Fluff and hair from washed mop pads must not reach a drain line whose narrowest bore is about 6 mm. Design the loose strainer that stands round the line's suction pipe in a wash tray and is lifted out for rinsing. From the pipe's axis and the tray's floor: the pipe is 10 mm across with an 8 mm bore and comes down from above; the floor is cut away round it to a radius of 8.4, and this notch runs on to the rear; two arc-shaped kerbs in front, 3 high, have an inner radius of 11; the tray's rear wall is 12.4 back. Hot water with detergent stands at most 6 mm deep. Yearly need: 50,000.

The pipe comes from above and the notch is open to the rear, so I make a U-shaped comb with an open top: a half circle in front and two legs that end a few tenths of a millimetre short of the rear wall. It is polypropylene, moulded in a plain two-part tool because every slot opens downward.

The wall is 2.3 mm thick at the top, with an outer radius of 10.8 that drops between the kerbs. Ten slots, 2.2 mm wide at the floor and, with their draft, 1.9 at the top, stop what could block a 6 mm bore. They start at the floor, because the water is so shallow. The kerbs cover two of them up to 3 mm. With 5 mm of water they are 2.1 mm wide on average and offer 2.1 x (8 x 5 + 2 x 2) = 92 mm², 1.8 times the area of the pipe's bore, so some may clog.

The slots end 9.8 mm up, above the highest water. A closed band over them ties the teeth together and brings the height to 13 mm.

The model, in CadQuery:

```python
"""Strainer. A comb round the tray's notch, open down to its floor."""

import cadquery as cq

DRAFT = 1
BAY_Y = 96
SUMP_AT = (0, 78)
SUMP_R = 8.5

TRAY_Y = BAY_Y - 3
TRAY_WALL = 2.2

legs = TRAY_Y - TRAY_WALL - SUMP_AT[1] - 0.5
outer = SUMP_R + 2.3

# Round the drain's mouth, and open to the rear.
part = (
    cq.Workplane("XY", origin=(0, 0, 13))
    .moveTo(-outer, legs)
    .lineTo(-outer, 0)
    .threePointArc((0, -outer), (outer, 0))
    .lineTo(outer, legs)
    .lineTo(SUMP_R, legs)
    .lineTo(SUMP_R, 0)
    .threePointArc((0, -SUMP_R), (-SUMP_R, 0))
    .lineTo(-SUMP_R, legs)
    .close()
    .extrude(-13, taper=DRAFT)
)

round_gaps = (
    cq.Workplane("XY")
    .polarArray(9.5, 195, 150, 6)
    .rect(5, 2.2)
    .extrude(9.8, taper=DRAFT)
)
leg_gaps = (
    cq.Workplane("XY")
    .pushPoints([(0, 2.5), (0, 7.5)])
    .rect(24, 2.2)
    .extrude(9.8, taper=DRAFT)
)

result = part.cut(round_gaps).cut(leg_gaps)
```
